A patient's upper arm, up to 90 mm wide, lies in this open trough on an elbow trainer, on a 6 mm soft lining, and is held by two straps 47 and 127 mm behind the front edge. Each strap pulls on a hook plate at either rim, fixed by one 3 mm rivet 14.5 mm below the rim. Underneath, two folded steel supports are welded to a flat bottom: one 24 mm long, centred 42 mm from the front, and one 42 mm wide, from 57 to 156 mm. Swinging arms pass 82 mm either side of the middle. The arm rests with 100 N; in a spasm without help from the shoulder, each front rivet could take 520 N. It is used in homes, and 1,200 are made a year.

A trough with the same curve along its whole length needs only a flat blank and a roll, so I use 3 mm S355MC, which also spot-welds to the supports. It is 162 mm long, enough for both straps with metal beyond them.

The bottom is flat for 24 mm either side of the middle, so the 42 mm support lies fully against it. From there the sheet curves at R32 through 60 degrees into straight, slanting walls. Measured up the slope, these are 17 mm high at the front and 27 mm at the shoulder end. The rims stay within 66 mm of the middle, which leaves room for hooks and straps inside the swinging arms.

The rivet holes, 3.1 mm, fall on the straight part of the wall, where a flat hook plate can seat. There 520 N gives 520/(3.1 × 3) = 56 MPa of bearing pressure. The top corners are rounded at R12, since skin and sleeves pass over them.

Bending in that spasm sets the sheet's thickness and grade. At the front strap the rim stands 38 mm outside the flat, so even a pull straight up bends the sheet there with 520 × 38 = 19,800 N mm. In 1.5 mm DC01, if the whole length helped, that would be 19,800/(162 × 1.5²/6) = 326 MPa, and DC01 yields at 280 MPa at most. So the sheet is 3 mm S355MC. A strap that also draws inward has a lever of up to 50 mm; with 100 mm of the length helping, that gives 520 × 50/(100 × 3²/6) = 173 MPa, about half the yield of 355 MPa.

The added 1.5 mm lies on the inside, so the supports and hook plates fit as they are. Between the lined rims at the front strap there is 108 mm for the 90 mm arm. I ask the designers of the neighbouring parts for two changes: rivets with a grip of 4 mm instead of 2.5 mm, and a lining that lies 1.5 mm further in, its blank 3 mm narrower.

The part in CadQuery (millimetres):

```python
"""Cradle."""

import math
import cadquery as cq


def sin(degrees):
    return math.sin(math.radians(degrees))


def cos(degrees):
    return math.cos(math.radians(degrees))


CRADLE_T = 3  # S355MC; 1.5 mm DC01 would yield when a spasm pulls on the front strap
CRADLE_X0 = 311
CRADLE_L = 162
CRADLE_FLAT = 24
CRADLE_R = 32
CRADLE_ANGLE = 60
WALL_FRONT, WALL_REAR, CRADLE_CORNER_R = 17, 27, 12
STRAPS_X = (358, 438)
ANCHOR_RIVET = 14.5
RIVET_HOLE = 3.1

WALL_Y = CRADLE_FLAT + CRADLE_R * sin(CRADLE_ANGLE)
WALL_Z = CRADLE_R * (1 - cos(CRADLE_ANGLE))


def wall_height(x):
    """Length of the cradle's slanting wall, x behind its front edge."""
    return WALL_FRONT + (WALL_REAR - WALL_FRONT) * x / CRADLE_L


def bend(radius, angle):
    """Point (y, z) on the bend between the flat and the wall."""
    return (CRADLE_FLAT + radius * sin(angle), CRADLE_R - radius * cos(angle))


# Half of the flat, with its bend
INNER_R = CRADLE_R - CRADLE_T
floor = (
    cq.Workplane("YZ")
    .lineTo(CRADLE_FLAT, 0)
    .threePointArc(bend(CRADLE_R, CRADLE_ANGLE / 2), bend(CRADLE_R, CRADLE_ANGLE))
    .lineTo(*bend(INNER_R, CRADLE_ANGLE))
    .threePointArc(bend(INNER_R, CRADLE_ANGLE / 2), bend(INNER_R, 0))
    .lineTo(0, CRADLE_T)
    .close()
    .extrude(CRADLE_L)
)

# On the outside of the wall: X runs to the rear, Y up the wall, Z into the cradle
wall_plane = cq.Plane(
    origin=(0, WALL_Y, WALL_Z),
    xDir=(1, 0, 0),
    normal=(0, -sin(CRADLE_ANGLE), cos(CRADLE_ANGLE)),
)
wall_outline = (
    cq.Sketch()
    .polygon([(0, 0), (CRADLE_L, 0), (CRADLE_L, WALL_REAR), (0, WALL_FRONT), (0, 0)])
    .vertices("not <Y")
    .fillet(CRADLE_CORNER_R)
    .reset()
)
ANCHORS = [(x - CRADLE_X0, wall_height(x - CRADLE_X0)) for x in STRAPS_X]

wall = (
    cq.Workplane(wall_plane)
    .placeSketch(wall_outline)
    .extrude(CRADLE_T)
    .pushPoints([(x, up - ANCHOR_RIVET) for x, up in ANCHORS])
    .circle(RIVET_HOLE / 2)
    .cutBlind(CRADLE_T)
)

cradle = floor.union(wall).mirror("XZ", union=True)

result = cradle
```
